- Joins a push-button box to the top of a free-standing control post.
- Below: a square tube, 40 mm wide, centred on the origin.
- Above: a box 320 × 100 × 90 mm, centred, with M5 threads in its floor at x ±48, y ±35.
- Two cable glands of 16 mm stick down 22 mm out of the box at x ±12, y 32.
- Load: someone leans on one end of the box with 250 N, 160 mm from the centre.
- Should not stand out beyond the box's 100 mm depth.
- 12 a year; wiped with disinfectant.

A flat plate is enough: 304, cut by laser, drilled, and tumbled to take the edge off. It is welded to the tube.

It measures 120 × 100 mm with 8 mm corners, which takes in the four screws and ends flush with the box. The screws pass up through 5.5 mm holes. The glands get 18 mm holes, whose edges stay 3 mm clear of the tube's face.

Leaning sets the thickness. The box tips about the plate's edge against the far screws, so the edge carries 250 × 208 / 108 = 481 N, 40 mm from the tube's face. If only the tube's width of 40 mm resists, 6 mm gives 19,260 / 240 = 80 MPa. On the same basis a 3 mm plate would see 320 MPa, above the 205 MPa at which 304 yields.

The model, in build123d:

```python
"""Post head."""

from build123d import *

RIGHT = (1, 0, 0)
BACK = (0, 1, 0)
UP = (0, 0, 1)
CUT = Mode.SUBTRACT
CLEAR = {2: 2.4, 2.5: 2.9, 3: 3.4, 4: 4.5, 5: 5.5, 6: 6.6, 8: 9, 10: 11, 12: 13.5}
POST_HEAD = (120, 100, 6)
POST_BOLTS = (96, 70)
BOX_GLANDS = ((-12, 32), (12, 32))
BOX_GLAND_D = 16


def seat(origin, way, x=None):
    """A place whose z looks along way."""
    return Plane(Vector(origin), x_dir=x or (BACK if abs(Vector(way).X) > 0.9 else RIGHT), z_dir=way).location


def rods(points, way, d, length, mode=Mode.ADD):
    add([Solid.make_cylinder(d / 2, length, Plane(seat(p, way))) for p in points], mode=mode)


def holes(points, way, d, depth):
    rods(points, way, d, depth, CUT)


def corners(length, width, z=0, place=Location()):
    return [(place * Pos(i * length / 2, j * width / 2, z)).position for i in (-1, 1) for j in (-1, 1)]


length, width, t = POST_HEAD
with BuildPart() as plate:
    with BuildSketch():
        RectangleRounded(length, width, 8)
    extrude(amount=t)
    holes(corners(*POST_BOLTS), UP, CLEAR[5], t)
    holes([(*p, 0) for p in BOX_GLANDS], UP, BOX_GLAND_D + 2, t)

result = plate.part
```
